Supply air at up to 8.2 bar surrounds the slide of our pump's air valve. This gasket keeps it from leaking into the two side ports and round the edge of the steel port plate. It lies between that plate and a moulded valve body, which are 0.8 mm apart when screwed up.

Datum: the plate's centre, x along the width.

- Open area: the slide needs 23.6 × 18.4 mm, and slots for a lever's pivots reach 17.3 mm above and below centre.
- Side ports: 4.5 × 13.5 mm at x = ±25.5.
- Small screws, 2.9 mm, pass through at x = ±17.
- Large screw holes, 4.4 mm, at (0, ±25) and (±25.5, ±12.2), are sealed elsewhere; stay clear of them.
- The body is 60 mm wide inside its rim. Its pocket will be made 0.15 mm larger all round than your outline.

The air may carry oil and water. Quantity: 6,000 a year.

Oil in the air points to nitrile rubber. A flat sheet cut on a steel-rule die is the simplest form, provided that no web or hole is under about 3 mm.

Sheet of 1 mm squeezed into 0.8 mm gives 20%. The outline is 59.6 mm wide at the side ports and steps in to pass between the large screws, about 1 mm clear of their holes.

The central window is 24 × 35 mm, just outside both the slide's room and the lever's pivot slots.

Each side opening is 3.5 × 12 mm and centred at x = 25, smaller than the port it serves. At the port's full size only 2 mm of rubber would be left outside it. As drawn there is 3 mm, and the rubber covers 1 mm of the port's outer edge. The holes for the small screws are 3.2 mm, with 3.4 mm of web to the window.

CAD program (OpenSCAD, mm):

```openscad
// Middle gasket.

$fn = 96;

VALVE_W = 62;
GASKET = 1;
TIES = [[17, 0], [-17, 0]];
TIE_HOLE = 3.2;
RIM = 1;
// in the middle gasket
SEAL_WINDOW = [24, 35, 2];
SEAL_PORT = [3.5, 12, 1];
SEAL_PORT_X = 25;

// Rounded rectangle: width, height, radius.
module oblong(size) {
    offset(r = size[2])
        square([size[0] - 2 * size[2], size[1] - 2 * size[2]], center = true);
}

// The middle gasket, which lies between the screws.
module seal_outline() {
    right = [[15.5, -21.8], [22.3, -17.5], [22.3, 17.5], [15.5, 21.8]];

    // Small radii on the side tabs, larger ones at the ends
    offset(r = -1) offset(delta = 1) {
        oblong([VALVE_W - 2 * (RIM + 0.2), 2 * 9.1, 1]);
        offset(r = 3) offset(delta = -3)
            polygon(concat(right, [for (p = right) -p]));
    }
}

linear_extrude(GASKET)
    difference() {
        seal_outline();
        oblong(SEAL_WINDOW);
        for (x = [-SEAL_PORT_X, SEAL_PORT_X])
            translate([x, 0]) oblong(SEAL_PORT);
        for (p = TIES)
            translate(p) circle(d = TIE_HOLE);
    }
```
